Two latches hold down the lid of a benchtop gas chromatograph, and this lever is the moving part of each; 3,000 are needed a year. It swings on a bronze hub with an 8.04 mm spigot, 0.2 mm behind the rear face of a bulkhead, and holds two 4 mm pins that pass forward through slots: one 14 mm above the hub's centre, caught by a hook on the lid, and one 10 mm below, which a button pushes sideways by 4.1 mm. The hook reaches 2 mm past the upper pin's centre and has to be free at the end of that stroke; it pulls straight up with as much as 65 N, 5 mm ahead of the bulkhead's rear face, while the button pushes with 20 N, 20 mm ahead of it.

Both pins are loaded well ahead of the lever, so their grip in the plate sets its thickness. I take 3 mm. The button's moment is then 20 × 21.7 = 434 Nmm, and the hook's is 65 × 6.7 = 436 Nmm. The hook's is the worse, as its direct pull adds more to the peak bearing stress: 6 × 436 / (4 × 3²) + 65 / (4 × 3) = 78 MPa, well below the 235 MPa at which S235 steel yields.

The upper pin stands straight above the hub, so the lid's pull has no leverage to open the latch. The button's 4.1 mm turns the lever 24°, and the longer upper arm makes 14 × sin 24° = 5.7 mm of that. The pin needs 2 + 2 = 4 mm to clear the hook. With a 10 mm arm it would barely get free.

The plate is laser cut, then the holes are drilled and reamed: 8 mm for the hub and 3.96 mm for the pins, all press fits. They are masked when the lever is zinc plated, so the fits stay true.

The part in CadQuery (millimetres):

```python
"""Rocker. The hub's axis is Z, and +X points up, to the pin that the hook catches."""

import cadquery as cq

TIGHT = 0.04
LATCH_ARM = 14
PUSH_ARM = 10
HUB_D = 8

result = (
    cq.Workplane("XY")
    .polyline([
        (LATCH_ARM + 4.3, -4),
        (LATCH_ARM + 4.3, 4),
        (0, 7),
        (-PUSH_ARM - 4.3, 4),
        (-PUSH_ARM - 4.3, -4),
        (0, -7),
    ])
    .close()
    .extrude(3)
    .edges("|Z and (>X or <X)").fillet(3.9)
    .edges("|Z and (>Y or <Y)").fillet(8)
    .faces(">Z").workplane(origin=(0, 0, 0))
    .hole(HUB_D)
    .pushPoints([(LATCH_ARM, 0), (-PUSH_ARM, 0)])
    .hole(4 - TIGHT)
)
```
